A small gear motor turns each levelling screw of a balance, and it needs a mount. Take the motor's axis as x = y = 0 and the tops of the two chassis bosses as z = 0, in mm.

The bosses are at (±14.5, 0), with M3 threads. The motor stands above, shaft down. Its face is 12 × 10, with a round boss 4 across and 0.8 high in the middle and M1.6 threads, 1.5 deep, at (±4.5, 0). The shaft is 10 long and carries a gear of 17.6 pitch diameter, with teeth from z −8.5 to −2.5; the shaft should reach through all of them.

The gear it drives is 19.2 across, on an axis at (0, −17.6), and its teeth rise to z 0 at the end of its travel. Keep clear of it.

The motor can stall at 150 N mm. It sits inside the base, dry, at 5 to 40 °C. The yearly need is 6,000.

Motor face and chassis bosses are parallel, so a flat strip joins them without a bend. It is laser-cut from 1.5 mm stainless 304, 38 × 10 mm, with rounded corners.

The thickness puts the motor's face at z 1.5, so the 10 mm shaft ends at z −8.5, level with the far side of the teeth. It also suits a 3 mm long M1.6 screw, which then fills the motor's 1.5 mm of thread.

At stall the teeth push with 150 / 8.8 = 17 N, about 6.3 mm below the middle of the sheet. That moment, 107 N mm, is shared by the strip's two halves. Beside the centre hole 5.6 mm of width is left, and 53 / (5.6 × 1.5² / 6) = 25 MPa, which is low for this steel.

The strip reaches 5 mm toward the driven gear, whose teeth come within 8 mm of the motor's axis, so 3 mm stays free. The centre hole is 4.4 mm, to clear the motor's boss.

CAD program (CadQuery, mm):

```python
"""Motor plate."""

import cadquery as cq

SHEET = 1.5  # the strip's thickness


def pair(x, *rest):
    return [(x, *rest), (-x, *rest)]


MOTOR_SCREWS = pair(4.5, 0)
PLATE_SCREWS = pair(14.5, 0)


def motor_holes(plate):
    """The N20 pattern, in a plate on whose face the motor stands."""
    return plate.circle(2.2).pushPoints(MOTOR_SCREWS).circle(0.9)


plate = (
    cq.Workplane("XY")
    .box(38, 10, SHEET, centered=(True, True, False))
    .edges("|Z")
    .fillet(3)
)
holes = (
    motor_holes(cq.Workplane("XY"))
    .pushPoints(PLATE_SCREWS)
    .circle(3.4 / 2)
    .extrude(SHEET)
)

result = plate.cut(holes)
```
